- Job: one half of a clamp that ties a drone's landing leg to the crossbar between the skids. The opposite half closes from the far side of the plane through both tube axes.
- Datum: the point where the axes cross.
- Leg: tube 28 in diameter, with a 4.5 cross hole at the datum.
- Crossbar: tube 18 in diameter, rising 7° from square to the leg. It starts 18 from the datum and has a 4.5 cross hole at 38.
- Both cross holes run square to the parting plane.
- Load: about 100 N of pull along the crossbar in a 2 g landing, many times a day.
- Mud, stones, fertiliser and washing.
- 800 needed a year.

At 800 a year a small mould pays, and glass-filled nylon stands knocks and fertiliser. The half opens straight away from the parting plane, so both tube seats are plain half-round troughs, and the ends lean 2° for draft.

The seats are cut to the tubes' own diameters, but the half stops 0.3 short of the parting plane. With its partner that leaves a 0.6 gap, so the bolts squeeze the tubes before the halves touch.

Walls are 3.5 thick. The leg is held over 48 and the crossbar out to 54 from the datum, which gives 36 of grip on the bar. Thin gussets fill the corners between the two troughs.

Bolts pass through both tubes, so the 100 N pull doesn't rely on friction. Round pads, 18 and 13 above the parting plane, give the bolt heads or nuts flat seats on the curved walls.

The model, in build123d:

```python
"""Tee half B."""

import math
from functools import cache
from build123d import *

CLEAR = {3: 3.4, 4: 4.5, 5: 5.5, 6: 6.6}
LEG_D = 28
LEG_SPLAY = 7
BAR_D = 18
TEE_WALL, TEE_H, TEE_REACH, TEE_BOLT = 3.5, 48, 54, 38
Y = Vector(0, 1, 0)
Z = Vector(0, 0, 1)
FROM_FACE = (Align.CENTER, Align.CENTER, Align.MIN)
CUT = Mode.SUBTRACT


def sin(degrees):
    return math.sin(math.radians(degrees))


def cos(degrees):
    return math.cos(math.radians(degrees))


def facing(at, way):
    return Location(Plane(Vector(at), z_dir=way))


def boss(d, at, way, length, mode=Mode.ADD):
    with Locations(*[facing(p, way) for p in (at if isinstance(at, list) else [at])]):
        Cylinder(d / 2, length, align=FROM_FACE, mode=mode)


def hole(d, at, way, depth):
    boss(d, at, way, depth, CUT)


def outline(corners, plane=Plane.XY, r=0):
    """A closed sketch through corners; a third number rounds that corner."""
    with BuildSketch(plane) as drawn:
        with BuildLine():
            Polyline(*[c[:2] for c in corners], close=True)
        make_face()
        for c in corners:
            if radius := c[2] if len(c) > 2 else r:
                fillet(drawn.vertices().sort_by_distance((*c[:2], 0))[0], radius)
    return drawn.sketch


BAR_WAY = Vector(cos(LEG_SPLAY), 0, sin(LEG_SPLAY))
TEE_PADS = ((0, LEG_D / 2 + TEE_WALL + 0.5), (TEE_BOLT, BAR_D / 2 + TEE_WALL + 0.5))  # along the crossbar, half height
TEE_GAP = 0.6


@cache
def tee_body(side):
    """Its ends lean in for the draft."""
    reach, wide = BAR_WAY * TEE_REACH, BAR_WAY.cross(Y) * 16
    ends = [(-20, -TEE_H / 2), (20, -TEE_H / 2), *[(p.X, p.Z) for p in (reach - wide, reach + wide)], (20, TEE_H / 2), (-20, TEE_H / 2)]
    with BuildPart() as body:
        boss(LEG_D + 2 * TEE_WALL, (0, 0, -TEE_H), Z, 2 * TEE_H)
        boss(BAR_D + 2 * TEE_WALL, (0, 0, 0), BAR_WAY, TEE_REACH + 5)
        extrude(outline([(15, -22), (42, -6), (40, 16), (15, 23)], Plane.XZ), 2.5, both=True)  # gussets
        for along, half in TEE_PADS:
            with Locations(facing(BAR_WAY * along, Y * side)):
                Cone(5.6, 5, half, align=FROM_FACE)
        extrude(outline(ends, Plane.XZ.offset(-side * TEE_GAP / 2)), -side * 22, taper=2, mode=Mode.INTERSECT)
    return body.part


side = -1

body = tee_body(side)
with BuildPart() as tee:
    add(body)
    hole(LEG_D, (0, 0, -TEE_H), Z, 2 * TEE_H)
    hole(BAR_D, (0, 0, 0), BAR_WAY, TEE_REACH + 5)
    hole(CLEAR[4], [BAR_WAY * along - Y * 20 for along, _ in TEE_PADS], Y, 40)

result = tee.part
```
